- Removable rear tank of a mopping robot: holds a lift-out gutter and at least 150 ml of waste water. The owner must see the level.
- Datum: centre plane, floor, and rearward from the mop's axis.
- Bay: roof 56 mm up, 304 mm between the ends of the body's skirts at their lower edge, narrowing to 300 mm at the roof. The skirts end 29.4 mm back at that edge and 31.4 mm back at the roof. The mop's carrier ends 21.5 mm back; its scraper reaches 32.7 mm back and comes down to 27 mm.
- Gutter: 278 mm long, from 27.9 to 39.3 mm back, rim 24 mm up; above 19.6 mm it flares forward to 24.4 mm back.
- Gutter's catch: 8 mm wide, hangs from the tank on the centre plane, 41.5 back. Its key, 11.8 mm wide, is worked from below in a finger recess.
- Waste enters through a 6 mm valve, facing forward, on the centre plane 47 mm up.
- Float: 14 mm across, 18 mm high, 98 left, 56 back. It rests 27 mm up and rises 5.7 mm to shut the air pump's port in the lid.
- Drain valve: 12 mm flange, 8 mm neck, 97 right, 59 back.
- Latch buttons: 120 either side, 51 back.
- Rear roller: 8 mm, on a 2.5 x 18 mm pin, 66.5 back. It may carry half of 47 N.
- A separate lid closes the waste room.
- 150,000 a year.

The gutter's room, the waste room and the rear roller's mount share one moulding, so the owner carries a single piece to the sink. Polycarbonate is clear enough to show the level, tough enough for the roller's knocks, and its lid can be welded on.

A dividing wall 46 mm behind the mop's axis separates the gutter's room from the waste room, which is 224 mm wide. Outer walls and floor are 2.4 mm thick. The front wall is cut down to 19.5 mm so that the gutter's flare and the scraper can pass over it.

Between the skirts the tank is 299 mm wide at its rim, 54 mm up, where they stand 300.3 mm apart. That leaves 0.65 mm a side. A tank 300 mm wide would have under 0.2 mm, which is too little for mouldings this long, and might jam.

The floor lies 11 mm up and rises toward the rear, which runs water forward. It doesn't help the robot back over a sill: the rear face of the roller's pod stands upright down to 2.4 mm and catches anything much higher, which has to be crossed forwards. The drain's seat needs a thick boss, whose top stands 4 mm above the lowest floor, so a little water stays.

The roller's pin snaps into a slotted pod. Two runners slope down ahead of it and lead a sill under the roller. The latch buttons stand in sockets moulded clear of the water.

The part in build123d (millimetres):

```python
"""Dirty tank, as it stands in the robot: z is up from the floor, the front toward -y, the left toward +x.
y counts from the robot's middle, so the mop's axis lies at y = 82. The gutter lies ahead of the dividing wall, the waste chamber behind."""

import math
from functools import cache
from build123d import *

DRAFT, SHUT_OFF = 0.6, 3  # on walls, and on the edges of notches, where the halves of a mould meet
GROMMET_PANEL = 1.5
SMALL_GROMMET = (8, 5, 12, 1.8)
NOSE = -173
SHELL_NOSE = -170.5  # front end of the body's outline, which the tank's rear follows
SHELL = (250, 30.4), (48.5, 45.1), (398.5, 7), (120, 7.5), 63, (-30, -19), (30, 20.5), 58, (16, 30.5), (123, 38)
UNDER = 11
ROLLER_Y, ROLLER_D, ROLLER_W, ROLLER_PIN = 148.5, 8, 6.5, (2.5, 18)
TANK_FRONT, TANK_RAMP, TANK_TOP, TANK_WALL, CHAMBER_X = 107, (128, 27), 54, 2.4, 113  # the ramp starts at this y and reaches this height
TANK_WINGS, TANK_FILLET = 113.6, 1  # its wings begin behind the skirt's ends
DRAIN, TANK_CATCH, TANK_LATCH, AIR_NIPPLE = (-97, 141), (123.5, 130.5, 143), (120, 133), (98, 138)
DRAIN_Z, SOCKET_TOP, POD_Z, POD_RAMP, TANK_PIPS = 15.4, 26, 2.4, 126, (55, 138)  # the ramp to the rear roller starts at this y
WASTE_Z = 47
VALVE_SEAT = 5.6
GUTTER_TOP = 24
FLOAT_D = 14
FLOAT_Z = (27, 45)
VENT_Z = TANK_TOP - GROMMET_PANEL - SMALL_GROMMET[3]


def rect(x0, x1, y0, y1, r=0):
    with BuildSketch() as sketch:
        with Locations(((x0 + x1) / 2, (y0 + y1) / 2)):
            RectangleRounded(abs(x1 - x0), abs(y1 - y0), r) if r else Rectangle(abs(x1 - x0), abs(y1 - y0))
    return sketch.sketch


def discs(d, *centres):
    with BuildSketch() as sketch:
        with Locations(*(centres or [(0, 0)])):
            Circle(d / 2)
    return sketch.sketch


def poly(*corners, r=0):
    """A polygon with its corners rounded to r, or to a corner's own third number."""
    turning = sum(a[0] * b[1] - b[0] * a[1] for a, b in zip(corners, corners[1:] + corners[:1]))
    with BuildSketch() as sketch:
        Polygon(*[c[:2] for c in corners[::1 if turning > 0 else -1]], align=None)
        for c in corners:
            if radius := c[2] if len(c) > 2 else r:
                fillet(sketch.vertices().sort_by_distance((*c[:2], 0))[0], radius)
    return sketch.sketch


def bar(a, b, width):
    with BuildSketch() as sketch:
        with Locations(((a[0] + b[0]) / 2, (a[1] + b[1]) / 2)):
            SlotCenterToCenter(math.dist(a, b), width, rotation=math.degrees(math.atan2(b[1] - a[1], b[0] - a[0])))
    return sketch.sketch


def merged(*sketches, less=(), within=None):
    with BuildSketch() as sketch:
        add([face for s in sketches for face in s.faces()])
        if less:
            add(list(less), mode=Mode.SUBTRACT)
        if within:
            add(within, mode=Mode.INTERSECT)
    return sketch.sketch


def both(*points):
    return [(side * p[0], *p[1:]) for p in points for side in (1, -1)]


def polar(r, angle, centre=(0, 0)):
    return centre[0] + r * math.cos(math.radians(angle)), centre[1] + r * math.sin(math.radians(angle))


def swung(point, angle, centre=(0, 0)):
    return polar(math.dist(point, centre), math.degrees(math.atan2(point[1] - centre[1], point[0] - centre[0])) + angle, centre)


def pad(sketches, start, end, draft=DRAFT, on=Plane.XY, mode=Mode.ADD):
    """Extrudes from one height to another, narrowing on the way by the draft."""
    way, prisms = Vector(0, 0, math.copysign(1, end - start)), []
    for face in [f for sketch in (sketches if isinstance(sketches, list) else [sketches]) for f in sketch.faces()]:
        prism = extrude(face, amount=abs(end - start), dir=way, mode=Mode.PRIVATE).solid()
        if draft:
            prism = prism.draft([f for f in prism.faces() if abs(f.normal_at().Z) < 0.5], Plane((0, 0, 0), z_dir=way), draft)
        prisms.append(on.offset(start).location * prism)
    return Part(prisms) if mode == Mode.PRIVATE else add(prisms, mode=mode)


def cut(sketches, start, end, draft=DRAFT, on=Plane.XY):
    return pad(sketches, start, end, draft, on, Mode.SUBTRACT)


def rounded(sketch, start, end, r, draft=DRAFT):
    """A pad whose far edges are rounded: the skin of a cup or cover, or the room in it."""
    with BuildPart() as body:
        pad(sketch, start, end, draft)
        fillet(body.faces().sort_by(Axis.Z)[-1 if end > start else 0].edges(), r)
    return body.part


def edges_at(part, *points):
    return [part.edges().sort_by_distance(point)[0] for point in points]


def plan(nose, path, inset):
    """A symmetric outline of tangent arcs and straights, set in by inset. One that turns past the flank closes with an arc."""
    here, heading, runs = (0, nose + inset), 0, []
    for step in path:
        if isinstance(step, tuple):
            centre = polar(step[0] - inset, heading + 90, here)
            runs.append((here, swung(here, step[1] / 2, centre), swung(here, step[1], centre)))
            heading += step[1]
        else:
            runs.append((here, polar(step, heading, here)))
        here = runs[-1][-1]
    across = lambda p: (-p[0], p[1])
    tail = [(0, here[1] + here[0] * math.tan(math.radians(90 - heading / 2)))] if heading > 90 else []
    runs = [(across(runs[0][-1]), runs[0][0], runs[0][-1]), *runs[1:], (here, *tail, across(here)), *[[across(p) for p in run[::-1]] for run in runs[:0:-1]]]
    return Sketch([Face(Wire([(Edge.make_three_point_arc if len(run) == 3 else Edge.make_line)(*run) for run in runs]))])


def shell(inset):
    return plan(SHELL_NOSE, SHELL, inset)


def band(y0, y1):
    return rect(-200, 200, y0, y1)


def grown(box, by, r=0):
    return rect(box[0] - by, box[1] + by, box[2] - by, box[3] + by, r)


def patch(place, length, width, r=0):
    """A rectangle about (x, y) or (x, y, degrees)."""
    return Pos(*place[:2]) * Rot(0, 0, place[2] if place[2:] else 0) * rect(-length / 2, length / 2, -width / 2, width / 2, r)


FACING = Plane((0, 0, 0), x_dir=(1, 0, 0), z_dir=(0, -1, 0))  # sketches in x and z; heights are -y


def pin_slot(d, low):
    """The section of a slot that a pin snaps into from below, about the pin's axis."""
    return merged(discs(d), poly((-d / 2 + 0.2, 0), (-d / 2 + 0.2, -d / 3), (-d / 2, -low), (d / 2, -low), (d / 2 - 0.2, -d / 3), (d / 2 - 0.2, 0)))


def tank_outline(wall):
    between_skirts = rect(-149.5 + wall, 149.5 - wall, TANK_FRONT + wall, 200)  # 0.65 clear of each skirt at the rim
    return merged(shell(0.6 + wall), within=between_skirts if wall else merged(between_skirts, band(TANK_WINGS, 200)))


def tank_floor(lift):
    """All above the tank's bottom, raised by lift, in y and z."""
    start, high = TANK_RAMP
    return poly((100, UNDER + lift), (start + 7, UNDER + lift, 34), (-NOSE + 9, high + 3.8 + lift), (-NOSE + 9, 80), (100, 80))


@cache
def tank_body():
    with BuildPart() as body:
        pad(tank_outline(0), TANK_TOP, 0, 0.5)
        fillet(edges_at(body, *both((149.5, TANK_WINGS, TANK_TOP / 2))), 0.6)
        pad(tank_floor(0), -170, 170, 0, Plane.YZ, Mode.INTERSECT)
    return body.part


def tank_rooms(*ribs):
    """The gutter's room and the waste chamber at the tank's rim, with rounded corners."""
    chamber, r = (-CHAMBER_X, CHAMBER_X, TANK_RAMP[0], 200), 1.6
    with BuildSketch() as rooms:
        add(merged(tank_outline(TANK_WALL), less=[merged(grown(chamber, 0.92, r), less=[grown(chamber, -0.92)]), *ribs]))
        offset(amount=-r)
        offset(amount=r)
    return rooms.sketch


def tank_notches():
    """The gutter's mouth, and the notches for the two latch buttons."""
    buttons = [rect(x - 5.15, x + 5.15, 137, 200) for x, _ in both(TANK_LATCH)]
    return [pad(rect(-147, 147, 80, TANK_FRONT + 6), TANK_TOP, GUTTER_TOP - 4.5, SHUT_OFF, mode=Mode.PRIVATE), *[pad(notch, TANK_TOP, 41, SHUT_OFF, mode=Mode.PRIVATE) for notch in buttons]]


(red_y, grip_y, end_y), divide = TANK_CATCH, TANK_RAMP[0]
pod = lambda wall: patch((0, ROLLER_Y), ROLLER_PIN[1] + 0.4 + 2 * wall, ROLLER_D + 1 + 2 * wall, 0.5 + wall)
cage, pod_front = ((0, 14.5), (90, 16), (180, 10), (270, 9.5)), ROLLER_Y - ROLLER_D / 2 - 1.7  # the float's ribs: degrees, and how far they reach
ribs = [bar((x, divide), (x, divide + 6), 0.9) for x, _ in both((25, 0), (50, 0), (75, 0))]
stand = [bar(polar(5.5, a, AIR_NIPPLE), polar(reach, a, AIR_NIPPLE), 1.15) for a, reach in cage]  # the float rests on it
ramp = poly((POD_RAMP, UNDER + 0.2), (pod_front - 0.5, POD_Z), (pod_front + 0.5, POD_Z), (pod_front + 0.5, 15), (POD_RAMP + 7, 13))
with BuildPart() as inside:
    pad(tank_rooms(*ribs, *stand), TANK_TOP, 0, 0.5)
    pad(tank_floor(TANK_WALL), -170, 170, 0, Plane.YZ, Mode.INTERSECT)
    floor, walls = (inside.faces().filter_by(lambda face: low < face.normal_at().Z < low + 1).edges() for low in (-1.5, -0.5))
    fillet([edge for edge in floor if edge in walls], TANK_FILLET)
    pad(merged(tank_rooms(), within=band(divide, 158)), TANK_TOP, FLOAT_Z[0], 0.5)  # ribs and stand end here
    for block, top in ((rect(-9.5, 9.5, red_y - 2, end_y + 1, 1), 20), (discs(17.5, DRAIN), DRAIN_Z + 2)):
        cut(block, UNDER, top)
        fillet(inside.edges(Select.NEW), TANK_FILLET)
    cut([bar(polar(FLOAT_D / 2 + 0.95, a, AIR_NIPPLE), polar(reach, a, AIR_NIPPLE), 1.5) for a, reach in cage], FLOAT_Z[0], VENT_Z - 3, 0.5)  # the float's guides
    cut([patch((x, y - 1), 12.4, 10.6) for x, y in both(TANK_LATCH)], UNDER, SOCKET_TOP)
with BuildPart() as tank:
    add(tank_body())
    pad(merged(pod(1.5), less=[pod(0)]), 21, POD_Z)
    with BuildPart():  # two runners beside the finger recess lift the roller over sills and cords
        pad([rect(s * 7.7, s * 10.3, POD_RAMP, pod_front + 0.5) for s in (1, -1)], 15, POD_Z)
        pad(ramp, -12, 12, 0, Plane.YZ, Mode.INTERSECT)
    pad(discs(2.4, *both(TANK_PIPS)), 14, 11.9, 10)
    pad([rect(s * (ROLLER_W / 2 + 0.3), s * (ROLLER_W / 2 + 2.3), ROLLER_Y - 5, ROLLER_Y + 5) for s in (1, -1)], 21, POD_Z)
    add(inside.part, mode=Mode.SUBTRACT)
    add(tank_notches(), mode=Mode.SUBTRACT)
    add([rounded(patch((x, y - 1), 8.3, 7.1, 1), SOCKET_TOP, 14.8, 0.8) for x, y in both(TANK_LATCH)], mode=Mode.SUBTRACT)
    cut(rect(-7.5, 7.5, grip_y - 1, end_y - 0.6, 1.5), UNDER - 1, 18, 5)
    cut(rect(-6.2, 6.2, red_y - 0.9, grip_y + 1, 1), UNDER - 1, 18)
    cut(rect(-4.3, 4.3, red_y - 0.8, divide - 1.3), 18, 20, 0)  # the catch passes here, above any spill
    cut(Pos(ROLLER_Y, ROLLER_D / 2) * pin_slot(ROLLER_PIN[0], 1.8), -6, 6, 0, Plane.YZ)
    cut(discs(13.6, DRAIN), UNDER, DRAIN_Z)
    cut(discs(7.6, DRAIN), UNDER, DRAIN_Z + 2, 0)
    cut(discs(VALVE_SEAT, (0, WASTE_Z)), -divide - 2, -divide + 2, 0, FACING)  # waste inlet

result = tank.part
```
